On a robot's hand, a plate with gripper and camera is carried 38 mm in front of a force sensor. Something stiff has to fill that distance, or the camera's picture shakes.

- Sensor face: 100 mm across, with a spigot 50 mm in diameter and 3 mm long, and four M5 threads on a 70 mm circle.
- Plate: flat, 96 mm across, drilled for M5 on the same circle. The screws run from the plate into the sensor. On the side toward the sensor, the heads of the gripper's two M4 screws stand 4 mm out of the plate, 16 mm each side of its centre.
- The two faces must be parallel.
- Load: at most 300 N, from any side.
- 1,200 a year, in a cell with chips and oil mist.

Four separate posts would weigh less, but each would have to match the others in length, and they would bend singly under a side load. One ring keeps the faces parallel and shares the load, so I turn it from 6061-T6 tube, 38 mm long.

The bore is 50 mm and centres on the sensor's spigot. It also clears the gripper's screw heads, which reach 19.5 mm from the centre. The outside is 88 mm, inside both the sensor's and the plate's edge. Four 5.5 mm holes on the 70 mm circle then have 7 mm of metal toward the bore and 6 mm toward the outside. The long M5 screws clamp the plate and ring together onto the sensor, so the ring needs no threads. Its edges have 1 mm chamfers.

The price is mass: about 0.41 kg, which comes off the robot's payload.

The model, in build123d:

```python
"""Tool spacer. Z runs from the sensor toward the plate, with zero on the robot's tool flange; the sensor's face is at 54."""

import math
from typing import NamedTuple
from build123d import *

class Holes(NamedTuple):
    """Holes in the face that looks toward side, at that level. steps: (diameter, depth from the face).
    kind tells what the last step is: "through", "blind", "tap", "tap through", "ream", "ream through" or "seat" (milled or bored).
    fits: the diameters that are H7. lead: the chamfer at the mouth of each."""
    side: str
    level: float
    points: list
    steps: list
    kind: str = "through"
    fits: tuple = ()
    lead: float = 0


def polar(radius, angle, centre=(0, 0)):
    return centre[0] + radius * math.cos(math.radians(angle)), centre[1] + radius * math.sin(math.radians(angle))


def ring(circle, count, first=0, centre=(0, 0)):
    return [polar(circle / 2, first + 360 * k / count, centre) for k in range(count)]


PITCH = {3: 0.5, 4: 0.7, 5: 0.8, 6: 1, 8: 1.25, 10: 1.5, 12: 1.75}
SENSOR_END = 54
SPACER_D = 88
SPACER_END = 92
SPACER_CIRCLE = 70
SPACER = {"screws": Holes("+Z", SPACER_END, ring(SPACER_CIRCLE, 4), [(5.5, SPACER_END - SENSOR_END)])}


def way(side):
    return Vector(*((1 if side[0] == "+" else -1) * (axis == side[1]) for axis in "XYZ"))


def spot(side, level, point=(0, 0)):
    """The place on a face that looks toward side; point gives the two other coordinates."""
    at = list(point)
    at.insert("XYZ".index(side[1]), level)
    return Plane(at, x_dir=(0, 1, 0) if side[1] == "X" else (1, 0, 0), z_dir=way(side)).location


def turned(profile, at=Location()):
    """A closed profile of (radius, z) or (radius, z, corner radius), revolved about Z."""
    with BuildPart() as body:
        with BuildSketch(Plane.XZ) as section:
            Polygon(*[p[:2] for p in profile], align=None)
            for r, z, corner in (p for p in profile if len(p) == 3):
                fillet(section.vertices().sort_by_distance((r, z, 0))[0], corner)
        revolve(axis=Axis.Z)
    return body.part.solid().moved(at)


def drill_of(holes):
    """Diameter and full depth of the drill that makes the last step."""
    d, depth = holes.steps[-1]
    if holes.kind.startswith("tap"):
        return round(d - PITCH[d] + 0.001, 1), depth + 2 * PITCH[d]
    return (round(d - 0.2, 1), depth + 1) if holes.kind.startswith("ream") else (d, depth)


def hole_profile(holes):
    profile, top = [(0, 0)], 0
    for d, depth in holes.steps:
        lead = holes.lead * (d in holes.fits)
        profile += [(d / 2 + lead, -top), (d / 2, -top - lead)][not lead:] + [(d / 2, -depth)]
        top = depth
    if holes.kind in ("tap", "ream", "blind"):
        d, full = drill_of(holes)
        profile += [(d / 2, -top), (d / 2, -full)] * (full > top)
        top = full + d / 2 * math.tan(math.radians(20))
    return profile + [(0, -top)]


def cut(*features):
    """Takes holes and seats out of the part being built."""
    for holes in features:
        tool = turned(hole_profile(holes))
        add([tool.moved(spot(holes.side, holes.level, p)) for p in holes.points], mode=Mode.SUBTRACT)


class Round(NamedTuple):
    """A turned piece along Z from start. outside, inside: (diameter, where it ends). Every outer corner has the chamfer, but for a bevel on the last."""
    start: float
    outside: list
    inside: list = []
    chamfer: float = 0.5
    bevel: float = 0


def contour(piece, inner=False):
    """The points (radius, z) along the outside or the bore, with their chamfers."""
    steps = (piece.inside or [(0, piece.outside[-1][1])]) if inner else piece.outside
    sign, z, points = -1 if inner else 1, piece.start, []
    for k, (d, end) in enumerate(steps):
        for at, neighbour, along in ((z, k - 1, 1), (end, k + 1, -1)):
            drop = sign * (d - steps[neighbour][0]) / 2 if 0 <= neighbour < len(steps) else math.inf
            c = piece.chamfer if d and drop > piece.chamfer else 0
            if piece.bevel and not inner and neighbour == len(steps):
                c = piece.bevel
            points += [(d / 2 - sign * c, at), (d / 2, at + along * c)][::along][:2 if c else 1]
        z = end
    return points


def lathe(piece):
    """Starts the part being built with its turned blank."""
    add(turned(contour(piece) + contour(piece, True)[::-1]))


SPACER_BLANK = Round(SENSOR_END, [(SPACER_D, SPACER_END)], [(50, SPACER_END)], 1)

with BuildPart() as part:
    lathe(SPACER_BLANK)
    cut(*SPACER.values())

result = part.part
```
